Fixed half of a multirotor arm's folding joint. Datum: x outward along the arm's axis, y to its left, hinge at x = 0.

- An aluminium tube, 38.1 across, enters from inboard and ends at x -13. Eight 3.2 mm rivets at x -50 and -20, four round each.
- The outer arm's knuckle, 18 thick, swings 113 degrees on an upright M5 x 55 bolt at (0, 23), with a lock nut.
- Closed, the outer arm's flat end, 38.3 across, bears at x 31.
- A locking sleeve, M42 x 3 inside, screws on from outboard; its thread comes to x 14.5 and its rim to x 12.5.
- A forked clip with a 14.2 gap swings 142 degrees on an upright 3 mm spring pin at (1, -32).
- A 10 mm cable passes through.
- Load: 29 N m of upward bending across the closed joint; 3.6 N m on the hinge alone when open.
- Outdoors, 0 to 45 °C, farm chemicals.
- 7,200 a year.

Tube socket, hinge, thread and clip pivot all meet here, and at 7,200 a year one moulding carries them. Glass-filled nylon is stiff enough: the threaded nose, about 38.3 over 32.5 mm with the knuckle's slot through one side, sees roughly 29,000/2,600 = 11 MPa.

Two slides form the bores from the ends. The tube's seat is moulded undersize with draft, then bored to 38.25 over 54 mm, because a tapered seat would let the arm rock. The M42 x 3 thread is cut on the nose, which ends square at x 31.

The hinge block is 48 mm tall, to spread the knuckle's moment along the M5 bolt. A drafted slot, 19 mm wide at its mouth, takes the 18 mm knuckle. Pockets from above and below core the block, so that it doesn't sink.

The clip's lug is 14 mm thick for the 14.2 fork, and its flanks stop the clip at both ends of its swing. Rivet, bolt and pin holes are drilled after moulding.

CAD program (build123d, mm):

```python
"""Fold root."""

import math
from build123d import *

DRAFT = 1  # mouldings
FOLD_Y = 23
ROOT_START, ROOT_SEAT, ROOT_BLOCK, ROOT_END = -67, -13, 11, 31
ROOT_D, ROOT_SEAT_D, ROOT_BORE, ROOT_HALF = 44, 38.25, 32, 24
RIVETS_X, RIVET_D = (-50, -20), 3.2
KNUCKLE_HALF = 9
KNUCKLE_STOP = 6.7
THREAD_D = 42
TIP_FLANGE_D = 38.3
CLIP_AT = (1, -32)
CLIP_SWING = 142
CLIP_LUG_HALF = 7
CLIP_STOP = 5.2
CLIP_PIN = 3


def sin(angle):
    return math.sin(math.radians(angle))


def cos(angle):
    return math.cos(math.radians(angle))


def tan(angle):
    return math.tan(math.radians(angle))


def inset(outline, by):
    """An anticlockwise outline with every side moved inward."""
    corners = []
    for before, corner, after in zip(outline[-1:] + outline[:-1], outline, outline[1:] + outline[:1]):
        a, b = (Vector(corner) - Vector(before)).normalized(), (Vector(after) - Vector(corner)).normalized()
        shift = Vector(-a.Y - b.Y, a.X + b.X) * (by / (1 + a.dot(b)))
        corners.append((corner[0] + shift.X, corner[1] + shift.Y))
    return corners


def stack(*levels):
    """A solid with flat sides through (outline, z) levels."""
    rings = [[(x, y, z) for x, y in outline] for outline, z in levels]
    sides = [[a[k - 1], a[k], b[k], b[k - 1]] for a, b in zip(rings, rings[1:]) for k in range(len(a))]
    return Solid(Shell([Face(Wire.make_polygon(corners)) for corners in (rings[0], rings[-1], *sides)])).fix()


def prism(outline, z0, z1, draft=0):
    """An anticlockwise outline drawn from z0 to z1, narrowing by the draft."""
    return stack((outline, z0), (inset(outline, abs(z1 - z0) * tan(draft)), z1))


def block(x0, x1, y0, y1, z0, z1, draft=0):
    return prism([(x0, y0), (x1, y0), (x1, y1), (x0, y1)], z0, z1, draft)


def rod(d, start, end, draft=0):
    """A round bar or bore of diameter d at its start, narrowing by the draft."""
    way = Vector(end) - Vector(start)
    plane = Plane(start, z_dir=way)
    return Solid.make_cone(d / 2, d / 2 - way.length * tan(draft), way.length, plane) if draft else Solid.make_cylinder(d / 2, way.length, plane)


def turned(profile, axis=Axis.Z):
    """A profile of (radius, place along the axis), revolved about Z or X."""
    points = [(r, 0, h) if axis == Axis.Z else (h, 0, r) for r, h in profile]
    return Solid.revolve(Face(Wire.make_polygon(points)), 360, axis)


def raised(sketch, z0, z1, draft=0):
    """A sketch drawn from z0 to z1, narrowing by the draft."""
    face = sketch.face() if (sketch.face().normal_at().Z > 0) == (z1 > z0) else -sketch.face()
    face, way = face.moved(Location((0, 0, z0))), (0, 0, z1 - z0)
    return Solid.extrude_taper(face, way, draft) if draft else Solid.extrude(face, way)


def stadium(length, width, turn=0):
    with BuildSketch() as sketch:
        SlotOverall(length, width, rotation=turn)
    return sketch.sketch


def polar(radius, angle):
    return radius * cos(angle), radius * sin(angle)


def at(place, way=(0, 0, 1), x=None):
    """The place of a piece whose z points that way."""
    return Plane(place, x_dir=x, z_dir=way).location


def hole(place, along, d, depth, **more):
    """A drilled hole; more: tap and tap_depth, pitch, ream, countersink."""
    return {"at": tuple(place), "along": tuple(along), "d": d, "depth": depth, **more}


def drilled(holes):
    """What the drills take out; a thread stands at its major diameter."""
    cuts = []
    for h in holes:
        r, depth = h.get("ream", h["d"]) / 2, h["depth"]
        profile = [(0, -1), (r, -1), (r, depth - 0.6 * r), (0, depth)]
        if "tap" in h:
            profile[1:2] = [(h["tap"] / 2, -1), (h["tap"] / 2, h["tap_depth"]), (r, h["tap_depth"])]
        if "countersink" in h:
            profile[1:2] = [(h["countersink"] / 2, -1), (h["countersink"] / 2, 0), (r, h["countersink"] / 2 - r)]
        cuts.append(turned(profile).moved(at(h["at"], h["along"])))
    return cuts


def both_ways(sketch, half, draft=DRAFT):
    """A sketch drawn to each side of the parting."""
    return raised(sketch, 0, half, draft) + raised(sketch, 0, -half, draft)


def waisted(d, half, draft=0.5, at=(0, 0)):
    """A bore that both halves of a mould form, narrowest at the parting."""
    wide = d / 2 + half * tan(draft)
    return turned([(0, -half), (wide, -half), (d / 2, 0), (wide, half), (0, half)]).moved(Location((*at, 0)))


def rivet_holes(start, depth):
    return [hole((x, *polar(start, a)), (0, *polar(-1, a)), RIVET_D + 0.1, depth) for x in RIVETS_X for a in (0, 90, 180, 270)]


def lug_sketch():
    """The clip's lug: its flanks stop the clip, parked and swung out."""
    x, y = CLIP_AT
    far = Vector(x, y) + Vector(*polar(CLIP_STOP, 180 + CLIP_SWING))
    flank = Vector(*polar(1, 270 + CLIP_SWING))
    top = far + flank * ((-26 - far.Y) / flank.Y)
    with BuildSketch() as lug:
        with BuildLine():
            Polyline(far, (min(top.X, ROOT_BLOCK - 1), top.Y - max(top.X - ROOT_BLOCK + 1, 0) * flank.Y / flank.X), (ROOT_BLOCK - 1, -22), (x - CLIP_STOP, -22), (x - CLIP_STOP, y))
            ThreePointArc((x - CLIP_STOP, y), (x, y - CLIP_STOP + 0.15), far)
        make_face()
    return lug.sketch


def root_bores():
    """What the two slides form: the tube's seat with its stock, and the nose's bore with the knuckle's slot."""
    seat = rod(ROOT_SEAT_D - 0.2, (ROOT_START - 1, 0, 0), (ROOT_SEAT, 0, 0), 0.5)
    nose = rod(ROOT_BORE + 0.8, (ROOT_END + 1, 0, 0), (ROOT_SEAT, 0, 0), 0.6)
    slot = prism([(10, -KNUCKLE_HALF - 0.5), (40, -KNUCKLE_HALF - 0.5), (40, KNUCKLE_HALF + 0.5), (10, KNUCKLE_HALF + 0.5)], ROOT_END + 1, -KNUCKLE_STOP, 0.6)
    return seat, nose + slot.moved(Plane.YZ.location)


def root_moulding():
    with BuildPart() as root:
        add(turned([(0, ROOT_START), (ROOT_D / 2 + 1, ROOT_START), (ROOT_D / 2 + 1, ROOT_START + 5), (ROOT_D / 2, ROOT_START + 6), (ROOT_D / 2, ROOT_SEAT + 3),
                    (20.5, ROOT_SEAT + 5),
                    (20.5, ROOT_BLOCK - 1), (THREAD_D / 2, ROOT_BLOCK - 1), (THREAD_D / 2, ROOT_END - 1.8), (TIP_FLANGE_D / 2, ROOT_END), (0, ROOT_END)], Axis.X))
        with BuildSketch(mode=Mode.PRIVATE) as plan:
            Polygon((2, -27), (ROOT_BLOCK, -27), (ROOT_BLOCK, 31), (-13, 31), (-13, 14), (2, -4), align=None)
            fillet(plan.vertices().filter_by(lambda v: v.Y > 30), 4)
        with BuildPart(mode=Mode.ADD):
            add(both_ways(plan.sketch, ROOT_HALF))
            for way in (1, -1):
                for pocket in ([(4.8, -24), (8, -24), (8, -3), (4.8, -3)], [(4.5, -1), (8, -1), (8, 15), (3.6, 15), (3.6, 18.6), (-4, 18.6), (-4, 15), (-6, 15), (-8, 13.5)],
                               [(-10, 17), (-5.6, 17), (-5.6, 28), (-10, 28)], [(5.2, 17), (8, 17), (8, 28), (5.2, 28)]):
                    add(prism(pocket, way * ROOT_HALF, way * (KNUCKLE_HALF + 3), DRAFT), mode=Mode.SUBTRACT)
                add(block(-11.3, -8.4, 19, 27, way * ROOT_HALF, way * 1.5, DRAFT), mode=Mode.SUBTRACT)
        add(both_ways(lug_sketch(), CLIP_LUG_HALF))
        add([block(x0, x1, *ys, way * ROOT_HALF, way * 1.5, DRAFT) for x0, x1, *ys in ((4.6, 8.2, -25, -19.3), (-1.5, 1.4, -26, -21)) for way in (1, -1)], mode=Mode.SUBTRACT)
        add([prism([(-1.5, -28), (3.5, -28), (6, -24.5), (-1.5, -24.5)], way * ROOT_HALF, way, DRAFT) for way in (1, -1)], mode=Mode.SUBTRACT)
        with Locations((sum(RIVETS_X) / 2, 0)):
            add([raised(stadium(15, 11), way * 19.5, way * (ROOT_D / 2 + 1.5), 10) for way in (1, -1)])
        add(root_bores(), mode=Mode.SUBTRACT)
        add([waisted(4.6, ROOT_HALF, at=(0, FOLD_Y)), waisted(CLIP_PIN - 0.3, CLIP_LUG_HALF, at=CLIP_AT)], mode=Mode.SUBTRACT)
    return root.part


def root_holes():
    return [*rivet_holes(ROOT_D / 2, 6), hole((0, FOLD_Y, ROOT_HALF), (0, 0, -1), 5.1, 2 * ROOT_HALF + 3),
            hole((*CLIP_AT, CLIP_LUG_HALF), (0, 0, -1), CLIP_PIN, 2 * CLIP_LUG_HALF + 2)]


with BuildPart() as root:
    add(root_moulding())
    add(rod(ROOT_SEAT_D, (ROOT_START, 0, 0), (ROOT_SEAT, 0, 0)), mode=Mode.SUBTRACT)
    add(drilled(root_holes()), mode=Mode.SUBTRACT)

result = root.part
```
